Outer half of a toy's left leg shell, which rocks 10.8° each way about its knee. Datum: the knee axis, in the leg's seam plane; "in" is toward the body.

- Fixed strut: a 6.2 mm hole on the axis, from 2.9 in to 0.6 out. Its edges, 3.4 ahead and 7.4 behind, must stop the leg about 1° past its swing. Ribs along them, at full depth from 14 to 37 above, reach 5.0 out, with flat sides to 3.9.
- Drive lever: from 6.0 to 3.2 in, with a 6.1 mm hole on the axis and a 5.6 mm hole 5 ahead, 18 below. It must be fast to the shell.
- Inner half: screw holes at those two places and 19.6 behind, 25 below.
- Levelling link: an eye 11.5 behind, 5 below, on an open peg, with its outer face 4.3 out.
- Knee plate: 3 mm pegs from the front, in the seam plane, 14 above and 12 below.
- Ankle: a 3 mm pin through the foot, 57 below, ending 20 out. The foot's side is 14.5 out.

A child may push the foot with 70 N. 100,000 a year.

The strut's hole needs a journal, and the shell can supply it. This half is moulded in ABS with a 1.8 mm wall, and a 6 mm stub on the knee axis passes through strut and lever. A shoulder keeps it 0.2 mm clear of the strut's outer face.

A second post, 5.5 mm thick, goes through the lever's lower hole, and its shoulder backs the lever, so that the leg can't turn without it. Posts at all three screw places have 2.1 mm pilots.

Two gussets, 28 mm above the knee, meet the strut's edges about 1° past the swing. With 70 N at the ankle a gusset takes 70 × 57/28 = 142 N, so each runs back to the outer wall. A rib across the link's eye stops 0.5 mm from it and keeps it on its peg.

The ankle pin turns in a blind 3.2 mm socket, which also shuts it in. The foot has 0.25 mm of side play.

CAD program (CadQuery, mm):

```python
"""Left leg outer."""

import math
import cadquery as cq

WALL, THIN, DRAFT, FINE = 1.8, 1.6, 1, 0.6  # FINE: the draft of ribs, posts and bores
PILOT = 2.1
POST = 5.5
NEST = 1
RUN = 0.25
PIVOT = 0.2
KNEE_Z = 79
SHIN = 57
CRANK_Z = 127
THROW = 9
STRIDE_ANGLE = math.degrees(math.atan(THROW / (CRANK_Z - KNEE_Z)))
LINK_AT = (11.5, -5)  # the levelling link's pins, from knee and ankle
LINK_T = 3.4
KEEPER = (1.6, 10)
STOP_ANGLE, STOP_Z = STRIDE_ANGLE + 1.2, 28  # where the thigh meets its strut
PEG_HOLE = 3.1
LEVER_T = 2.8
# rows: x, behind, ahead, high, fullness behind, fullness ahead
THIGH = [(-38, 17, 22.2, 15.6, 0.7, 0.84), (-33, 18, 21.5, 15.2, 0.7, 0.84), (-22, 19.5, 18.2, 13.4, 0.7, 0.8), (-8, 19.8, 17.6, 11.2, 0.7, 0.78), (2, 19.2, 17.6, 10.8, 0.7, 0.78),
         (12, 18.6, 17.6, 12.4, 0.7, 0.76), (22, 18.2, 17.3, 12.8, 0.7, 0.74), (28, 17.8, 16.2, 10.6, 0.72, 0.72), (33, 17.5, 13.9, 8.6, 0.72, 0.72), (38, 17, 11.4, 7.6, 0.72, 0.72)]
CALF = [(-68, 20, 20, 21.6, 0.5, 0.5), (-57, 22, 19, 23.2, 0.5, 0.45), (-45, 24.5, 17, 24, 0.5, 0.38), (-33, 26.2, 15.2, 23.8, 0.5, 0.3), (-21, 25.8, 13.8, 21.8, 0.5, 0.26),
        (-11, 22.8, 11, 17.4, 0.5, 0.25), (-5, 17.6, 7, 12.4, 0.5, 0.3), (-2, 13, 4, 7, 0.5, 0.3)]
THIGH_TOP, CUFF_Z, CUFF_GROOVES, ANKLE_TAB_R = 35, -33.5, (-26.4, -30), 9
KNEE_BOSS_D, KNEE_BOSS_HALF, ANKLE_BOSS_D, ANKLE_BOSS_HALF = 15, 15.4, 11, 24
LEG_SCREWS, KNEE_JOURNAL = [(0, 0), (-5, -18), (19.6, -25)], 6
LEG_LEVER_U, STRUT_U, STRUT_T, LINK_U = -6, -2.9, 3.5, 0.9  # from the leg's seam
KNEE_PAD, KNEE_PLATE, KNEE_PLATE_W, KNEE_PEGS = 18.3, (-19.5, -2, 21), (14.6, 17.8, 16), (-12, 14)
STRUT_STEM = (-3.4, 7.4)
ANKLE_W = 29
ANKLE_PIN = 3


def polar(r, angle, at=(0, 0)):
    return (at[0] + r * math.cos(math.radians(angle)), at[1] + r * math.sin(math.radians(angle)))


UPRIGHT = cq.Plane((0, 0, 0), (0, 0, 1), (1, 0, 0))


def pin(at, d, start, end, draft=DRAFT):
    """A round post or hole square to the seam: d across at start, and wider toward end by the draft."""
    length = abs(end - start)
    seat, way = cq.Vector(start, *at), cq.Vector(math.copysign(1, end - start), 0, 0)
    if not draft:
        return cq.Workplane(obj=cq.Solid.makeCylinder(d / 2, length, seat, way))
    far = d / 2 + length * math.tan(math.radians(draft))
    return cq.Workplane(obj=cq.Solid.makeCone(d / 2, far, length, seat, way))


def pilot(at, mouth, end):
    """A hole for a tapping screw."""
    return pin(at, PILOT, mouth, end, -FINE)


def block(at, width, height, start, amount, draft=FINE):
    """A rectangular block square to the seam, narrower toward its end by the draft."""
    slim = 2 * abs(amount) * math.tan(math.radians(draft))
    return (
        cq.Workplane("YZ", origin=(start, *at))
        .rect(width, height)
        .workplane(offset=amount)
        .rect(width - slim, height - slim)
        .loft()
    )


def section(row, tilt, lean):
    """Half an outline across X, standing just below z = 0. It leans in from the seam for draft, and an end section tilts for the same reason."""
    x, behind, ahead, high, full_behind, full_ahead = row
    middle, half, foot = (ahead - behind) / 2, (ahead + behind) / 2, -0.1
    lean = min(lean * high, half / 3)
    quarters = [[(way * half, foot), (way * (half - lean * (0.05 + 0.7 * full) - half * max(0.25 - full, 0)), high * max(0.05 + 0.7 * full, 0.225)), (way * (half - lean) * (0.3 + 0.7 * full), high)] for way, full in ((1, full_ahead), (-1, full_behind))]
    poles = [cq.Vector(x + tilt * z, middle + y, z) for y, z in quarters[0] + [(0, high)] + quarters[1][::-1]]
    # the points at the knots of a uniform cubic B-spline with these poles
    a, b, c, d, e, f, g = poles
    points = [a, (b * 3 + c * 7 + d * 2) * (1 / 12), (c + d * 4 + e) * (1 / 6), (d * 2 + e * 7 + f * 3) * (1 / 12), g]
    curve = cq.Edge.makeSpline(points, tangents=[(b - a) * 3, (g - f) * 3], parameters=[0, 1, 2, 3, 4], scale=False)
    return cq.Wire.assembleEdges([curve, cq.Edge.makeLine(g, a)])


def even(rows, count):
    """Rows at even steps, on curves that pass through the given ones and never overshoot them."""
    steps = [math.hypot(b[0] - a[0], max(abs(v - u) for u, v in zip(a[1:4], b[1:4]))) for a, b in zip(rows, rows[1:])]
    rates = [[(v - u) / h for u, v in zip(a, b)] for a, b, h in zip(rows, rows[1:], steps)]
    slopes = [rates[0], *([2 * p * q / (p + q) if p * q > 0 else 0 for p, q in zip(a, b)] for a, b in zip(rates, rates[1:])), rates[-1]]
    out = []
    for i in range(count):
        s, k = i * sum(steps) / (count - 1), 0
        while k < len(steps) - 1 and s > steps[k]:
            s, k = s - steps[k], k + 1
        t, h = s / steps[k], steps[k]
        out.append([(1 + 2 * t) * (1 - t) ** 2 * a + t * (1 - t) ** 2 * h * p + t * t * (3 - 2 * t) * b + t * t * (t - 1) * h * q for a, b, p, q in zip(rows[k], rows[k + 1], slopes[k], slopes[k + 1])])
    return out


def row_at(rows, x):
    """The row at x, straight between its neighbours."""
    x = min(max(x, rows[0][0]), rows[-1][0])
    a, b = next((a, b) for a, b in zip(rows, rows[1:]) if x <= b[0])
    return [u + (v - u) * (x - a[0]) / (b[0] - a[0]) for u, v in zip(a, b)]


def inset(rows, wall, shut):
    """The rows of a surface that lies a wall further in. It runs past an end that isn't shut."""
    first, last = (rows[k][0] + way * (wall if shut[k] else -wall / 2 - 0.2) for k, way in ((0, 1), (-1, -1)))
    ball = [polar(wall, angle) for angle in range(0, 181, 10)]
    out = []
    for row in rows:
        x = first + (row[0] - rows[0][0]) * (last - first) / (rows[-1][0] - rows[0][0])
        near = [(row_at(rows, x + dx), dy) for dx, dy in ball]
        out.append([x, *(min(r[i] - dy for r, dy in near) for i in (1, 2, 3)), *row_at(rows, x)[4:]])
    return out


def hull(rows, wall=0, shut=(True, True), count=16):
    """Half of a smooth body, lofted upward through rows (x, behind, ahead, high, fullness behind, fullness ahead) and standing on the seam."""
    if wall:
        rows = inset(even(rows, 60), wall, shut)
    rows = even(rows, count)
    draft, wires = math.tan(math.radians(1.5 * DRAFT)), []
    for k, row in enumerate(rows):
        a, b = rows[max(k - 1, 0)], rows[min(k + 1, len(rows) - 1)]
        steep = min(math.hypot(1, max(abs(b[1] - a[1]), abs(b[2] - a[2])) / (b[0] - a[0])), 2)
        place = (row[0] - rows[0][0]) / (rows[-1][0] - rows[0][0])
        wires.append(section(row, draft * (shut[0] * (1 - place) - shut[1] * place), draft * steep))
    body = cq.Solid.makeLoft(wires).moved(cq.Location(UPRIGHT))
    return cq.Workplane(obj=body).intersect(cq.Workplane("YZ").rect(200, 200).extrude(60))


def leg_bodies(wall=0):
    """Thigh with the front of the shin, and the calf."""
    return hull(THIGH, wall, shut=(False, False)), hull(CALF, wall, shut=(False, True))


def leg_profile():
    """The leg seen from the side: an arc over the thigh, the cuff, and the tab that reaches down to the ankle."""
    ankle, depth = (0, -SHIN), 30
    outline = (
        cq.Workplane("YZ", origin=(-1, 0, 0))
        .moveTo(*polar(THIGH_TOP, 45))
        .threePointArc((0, THIGH_TOP), polar(THIGH_TOP, 135))
        .lineTo(-30, CUFF_Z)
        .lineTo(-13, CUFF_Z)
        .lineTo(-10.6, CUFF_Z - 2.4)
        .lineTo(*polar(ANKLE_TAB_R, 185, ankle))
        .threePointArc(polar(ANKLE_TAB_R, 257.5, ankle), polar(ANKLE_TAB_R, 330, ankle))
        .lineTo(21, CUFF_Z - 4.4)
        .lineTo(32, CUFF_Z - 3)
        .close()
        .val()
    )
    far = outline.offset2D(-depth * math.tan(math.radians(FINE)), "intersection")[0]
    return cq.Workplane(obj=cq.Solid.makeLoft([outline, far.moved(cq.Location((depth, 0, 0)))]))


def knee_seat():
    half = [(w / 2, z) for w, z in zip(KNEE_PLATE_W, KNEE_PLATE)]
    return (
        cq.Workplane("XZ", origin=(0, -KNEE_PAD, 0))
        .polyline(half + [(-x, z) for x, z in half[::-1]])
        .close()
        .extrude(-8)
        .edges("|Y")
        .edges("<Z or >Z")
        .fillet(3.4)
        .intersect(block((0, 0), 2 * KNEE_PAD, 80, 0, 12))
    )


def knee_peg_holes():
    return (
        cq.Workplane("XZ", origin=(0, -14, 0))
        .pushPoints([(0, z) for z in KNEE_PEGS])
        .circle(PEG_HOLE / 2)
        .extrude(KNEE_PAD + 1 - 14)
    )


def leg_half():
    """The hollow half: thigh, calf, cuff grooves, knee boss, the knee plate's seat and the ankle's socket."""
    knee, ankle, boss, tab = (0, 0), (0, -SHIN), KNEE_BOSS_HALF, ANKLE_BOSS_HALF
    thigh, calf = leg_bodies()
    half = thigh.union(calf)
    thigh_core, calf_core = leg_bodies(0.6)
    for z in CUFF_GROOVES:
        half = half.cut(block((0, z), 70, 0.9, -1, 45, -FINE).cut(thigh_core).cut(calf_core))
    half = (
        half.union(knee_seat())
        .union(pin(knee, KNEE_BOSS_D, boss, 6, 3))
        .union(pin(ankle, ANKLE_BOSS_D, tab, tab - 3, 8))
    )
    for room in leg_bodies(WALL):
        half = half.cut(room)
    return (
        half.cut(pin(knee, KNEE_BOSS_D - 2 * WALL, boss - WALL, 5))
        .intersect(leg_profile())
        .union(pin(ankle, ANKLE_PIN + 4, ANKLE_W / 2 + RUN, tab - 1.5))
        .cut(pin(ankle, ANKLE_PIN + PIVOT, 20.3, 5, FINE))
        .cut(knee_peg_holes())
    )


def leg_ribs():
    """The levelling link's keeper, and two gussets that meet the strut just past the ends of the stride."""
    lean, root, long = math.radians(STOP_ANGLE), 12, 9
    ribs = block(LINK_AT, *KEEPER, root + 2, LINK_U + LINK_T + 0.5 - root - 2)
    for way, edge in zip((-1, 1), STRUT_STEM):
        y = way * ((way * edge + (STOP_Z + THIN / 2) * math.sin(lean)) / math.cos(lean) + long / 2 - 0.1)
        ribs = ribs.union(block((y, STOP_Z), long, THIN, root, 0.2 - root))
    return ribs


def make_left_leg_outer():
    knee, clamp, calf = LEG_SCREWS
    boss = KNEE_BOSS_HALF
    thigh_core, calf_core = leg_bodies(WALL / 2)
    room = thigh_core.union(calf_core).union(pin(clamp, 10, LEG_LEVER_U, 0, 0))
    inside = (
        pin(clamp, POST + 2.2, LEG_LEVER_U + LEVER_T, 22, FINE)
        .union(pin(calf, POST, 0, 22, FINE))
        .union(leg_ribs())
        .intersect(room)
    )
    return (
        leg_half()
        .union(pin(knee, KNEE_JOURNAL + 2.4, STRUT_U + STRUT_T + 0.2, boss - 1))
        .union(pin(knee, KNEE_JOURNAL, 1, LEG_LEVER_U, -FINE))
        .union(inside)
        .union(pin(clamp, POST, 0, LEG_LEVER_U - NEST, -FINE))
        .union(pin(knee, POST, LEG_LEVER_U, LEG_LEVER_U - NEST, -3))
        .union(pin(calf, POST, 0, -NEST, -3))
        .cut(pilot(knee, LEG_LEVER_U - NEST, 12.5))
        .cut(pilot(clamp, LEG_LEVER_U - NEST, 12.5))
        .cut(pilot(calf, -NEST, 10))
        .cut(pin(knee, KNEE_BOSS_D - 6, boss - 0.6, boss, 30))
    )


result = make_left_leg_outer()
```
